Please design the underside of a 140 g bench controller, 1,500 a year. Zero is the middle of the face's front edge: x across, y up the face, z outward.

The upper half, 110 x 93 mm, meets it at z = -5, with a lip 1.5 mm deep set 2.2 mm in. The circuit board's underside is at z = -11.6. Four 2.9 x 9.5 mm screws with 5.5 mm heads pass through it at x = ±41, y = 15 and 76, into posts that start at z = -10. A 60 x 30 x 6 mm cell lies behind the board at y = 35.5. Two plugs, 13 x 9 mm, enter from behind at x = -29 and -13, y = 68; a buzzer sounds at (18, 66).

The face slopes 37°, on a bench or in a stand. The stand has a level floor 9 mm below zero, a rear slope of 49° and two 2.6 mm pegs that reach 1.5 mm in from each side at y = 7, z = -6.5. A pocket in the slope, 65 mm wide, leaves room at the floor up to 50 mm behind zero, measured level. The centre of mass lies 42 mm behind zero, measured level. A knob at y = 27.5 is pressed with 5 N.

Standing alone decides the form. A level sole gives the face its 37°, and a foot under it, 64 mm wide and 0.5 mm high, runs from 15 to 49 mm behind zero, measured level. The rubber sheet on it ends 1 mm before the heel and 6 mm behind the centre of mass, so the controller doesn't fall back. The back rises as a wedge that lies on the stand's 49° slope, while the heel, which sticks out 10 mm behind it, goes into the slope's pocket.

It is injection moulded in ABS with a 2 mm wall. Grooves 1.8 mm deep in both sides, open toward the nose, let the pegs slide in and then hold the nose down.

The screws sit in 8.4 mm bosses that leave 2 mm under each head and bear on the board. Two hollow posts, at y = 16 and 58, support the board's middle when the knob is pressed. Two ribs, cut out to the cell's shape, form its bed. The back has two plug openings of 13.6 x 9.4 mm and three slots for the buzzer.

The rubber keeps the controller from sliding on a bench when its knob is pressed. The 5 N push it back with 5 x sin 37° = 3.0 N and, with its weight, down with 5 x cos 37° + 1.4 = 5.4 N; that needs a friction of 0.56. Bare ABS gives about 0.4 and would slide; rubber on a dry bench gives about 0.8 and holds. The sheet is self-adhesive, 62 x 32 x 0.5 mm, with its corners rounded to 3 mm. Foot and sheet together are 1 mm high, which suits the stand's floor, and the 1 mm fillet round the foot is cut off level where the sheet begins.

The model, in build123d:

```python
"""Lower case."""

from functools import cache
from math import radians, tan
from build123d import *

DRAFT = 0.75
PLUG_ROOM = (13.6, 9.4)
CASE_SLOPE = 37
CASE, CASE_R, CASE_WALL, CASE_SEAM, CASE_RIM = (110, 93), 5, 2, -5, -10
BACK_W, BACK_LOW, BACK_HIGH = 84, 26, (80, -18)
BACK_LOW_Z = CASE_RIM - BACK_LOW * tan(radians(CASE_SLOPE))
HEEL_W, HEEL_Y, HEEL_H = 64, (9, 43), 1  # a foot under the sole that reaches behind the centre of mass; its height includes a rubber sheet
SHEET_T = 0.5  # the rubber sheet's share of that height
CATCH_AT, CATCH_D, CATCH_DEPTH = (7, -6.5), 2.6, 1.8  # two pegs of the base lie in grooves of the case and hold its nose down
CELL = (60, 30, 6)
CELL_AT = (0, 35.5, -21.5)
MAIN_BOARD = (92, 74, 1.6)
MAIN_BOARD_TOP = -10
CASE_SCREWS, SCREW_SEAT = [(x, y) for x in (-41, 41) for y in (15, 76)], -13.6
POSTS, SOCKETS = {(0, 16): -19.1, (0, 58): -20.4}, [(-29, 68), (-13, 68)]  # supply, link
BUZZER = (18, 66)  # it sounds through three slots
SOLE = Pos(Z=CASE_RIM) * Rot(X=-CASE_SLOPE)
CUT = Mode.SUBTRACT


def peg(d, start, end, draft=0.0):
    """A pin along z, d across at its start, that narrows toward its end by the draft."""
    pin = Plane((0, 0, start), z_dir=(0, 0, end - start))
    length = abs(end - start)
    return Solid.make_cone(d / 2, d / 2 - length * tan(radians(draft)), length, pin) if draft else Solid.make_cylinder(d / 2, length, pin)


def across(outline, half=60):
    """An outline of (y, z) drawn out to both sides along x."""
    return Solid.extrude(Face(Wire.make_polygon([(-half, y, z) for y, z in outline])), (2 * half, 0, 0))


def slab(size, radius, start, end, draft=DRAFT, centre=(0, 0)):
    """A rounded block along z that narrows from its start toward its end."""
    with BuildPart() as body:
        for z, less in ((start, 0), (end, abs(end - start) * tan(radians(draft)))):
            with BuildSketch(Plane((*centre, z))):
                RectangleRounded(size[0] - 2 * less, size[1] - 2 * less, radius - less)
        loft(ruled=True)
    return body.part


def catch_grooves(wall=0.0, top=CASE_SEAM):
    """The grooves for the base's pegs, open toward the nose; or the pads round them."""
    y, z = CATCH_AT
    size = (2 * CATCH_DEPTH + 2 * wall, 2 * y + CATCH_D + 1 + 2 * wall)
    return [slab(size, 0.5 + wall, z - CATCH_D / 2 - 0.2 - 4 * wall, top, 0.6 if wall else -1, (side * CASE[0] / 2, 0)) for side in (-1, 1)]


@cache
def back_body(wall=0.0):
    """The lower case: a rim, bevelled sides, a level sole with its foot, and a wedge back."""
    low, high = Vector(0, BACK_LOW, BACK_LOW_Z), Vector(0, *BACK_HIGH)
    back = Plane((low + high) / 2, x_dir=(1, 0, 0), z_dir=Vector(1, 0, 0).cross(high - low))
    rings = [(Plane((0, CASE[1] / 2, CASE_SEAM)), CASE[0] - 2 * wall, CASE[1] - 2 * wall),
             (Plane((0, CASE[1] / 2, CASE_RIM + 0.5 * wall)), CASE[0] - 2 * wall - 0.3, CASE[1] - 2 * wall - 0.3),
             (back.offset(wall), BACK_W - wall, (high - low).length - 0.7 * wall)]
    toe, heel, tread = HEEL_Y[0] + 0.4 * wall, HEEL_Y[1] - wall, wall - HEEL_H
    foot = across([(toe - 3, tread + 3), (toe, tread), (heel + 1, tread), (heel + 1, tread + 16), (heel - 12, tread + 16)])
    foot &= slab((HEEL_W - 2 * wall, 2 * heel), 3.5 - wall, -2 * HEEL_H, 20, -1)
    if wall:
        foot = foot.solid().fillet(wall / 2, foot.faces().sort_by(Axis.Z)[0].edges())
    with BuildPart() as body:
        for plane, width, length in rings:
            with BuildSketch(plane):
                RectangleRounded(width, length, CASE_R - wall)
        loft(ruled=True)
        if wall:
            fillet(body.faces().sort_by_distance(back.origin)[0].edges(), wall)
        add(SOLE * foot)
        if not wall:
            fillet(body.edges(Select.NEW), CASE_WALL / 2)
        add(SOLE * across([(0, tread - 1), (60, tread - 1), (60, tread + SHEET_T), (0, tread + SHEET_T)]), mode=CUT)  # makes room for the rubber sheet
    return body.part


board = MAIN_BOARD_TOP - MAIN_BOARD[2]
ribs = [slab((1.1, CELL[1] + 8), 0.3, CELL_AT[2] + 3, -36, -0.6, (x, CELL_AT[1])) for x in (-18, 18)]  # the cell's bed
with BuildPart() as case:
    add(back_body())
    add(back_body(CASE_WALL), mode=CUT)
    for places, d in ((CASE_SCREWS, 8.4), (POSTS, 5)):
        for place in places:
            add(Pos(*place) * peg(d, board, -32, -DRAFT) & back_body(1))
    for inside in (*ribs, *catch_grooves(1.5)):
        add(inside & back_body(1))
    add([*catch_grooves(), Pos(CELL_AT) * slab([v + 0.6 for v in CELL], 0.5, 0, CELL[2], -1)], mode=CUT)
    with Locations(*CASE_SCREWS):
        add([peg(3.2, board, -32), peg(5.9, SCREW_SEAT, -32, -DRAFT)], mode=CUT)
    add([Pos(*place) * peg(2.8, board, floor, DRAFT) for place, floor in POSTS.items()], mode=CUT)
    with Locations(BUZZER), GridLocations(3.6, 1, 3, 1):
        add(slab((1.6, 8), 0.7, board, -32, -1), mode=CUT)
    for place in SOCKETS:
        add(slab(PLUG_ROOM, 1, board, -32, -1, place), mode=CUT)

result = case.part
```
